- A castor arm swings under a robot's chassis, pushed down by a coil spring. This part keeps the spring in place and sets how far down the arm can go.
- Datum: top face of the arm; z up, arm at its lowest.
- Chassis plate: z 17 to 20, with a slot 9.5 mm wide and 16 mm long above the spring.
- Spring: 15.4 mm inside, stands on the arm, reaches the chassis at z 17, and pushes with 45 N.
- M5 screw: comes from above through a 15 mm washer and threads into the arm; tightened to 2 N m. At the lowest position the washer must lie on the chassis' top.
- Motion: the arm swings up by 3.2° about a pivot 28 mm away.
- 3,000 a year.

The washer must meet the chassis just when the arm is at its lowest, so the post is exactly as tall as the chassis' top face is high: 20 mm. Clamped between washer and arm, it fixes that height without adjustment.

Its stem is 8 mm across, with 0.75 mm of play at each side of the slot. The slot's extra length leaves room for the arm's swing, and the 15 mm washer still bears on both sides. The bore is 5.3 mm, clear of the M5 screw.

The foot is 14 mm across and 3 mm high. It centres the spring with 0.7 mm of play, and its tapered top edge guides the coil on.

Tightening gives about 2 / (0.2 × 0.005) = 2,000 N on 28 mm², or 71 MPa. Free-cutting steel bears that, and the part turns quickly from bar.

The model, in FreeCAD:

```python
"""Spring post. Clamped on the arm by the limit screw. Its foot centres the spring, and the washer on its top is the arm's lower stop."""

import FreeCAD as App
import Part
from FreeCAD import Vector

CHASSIS_Z = 66
CHASSIS_T = 3
CASTOR_H = 46
ARM_T = 3
SPRING_L = CHASSIS_Z - CASTOR_H - ARM_T
POST_D, POST_BORE, POST_L, POST_FOOT = 8, 5.3, SPRING_L + CHASSIS_T, (14, 3)


def turned(profile):
    """A solid of revolution about z from its outline (diameter, z)."""
    points = [Vector(d / 2, 0, z) for d, z in profile]
    face = Part.Face(Part.makePolygon(points + points[:1]))
    return face.revolve(Vector(0, 0, 0), Vector(0, 0, 1), 360)


d, height = POST_FOOT

result = turned([(POST_BORE, 0), (d, 0), (d, height - 1), (d - 2, height), (POST_D, height), (POST_D, POST_L), (POST_BORE, POST_L)])
Part.show(result)
```
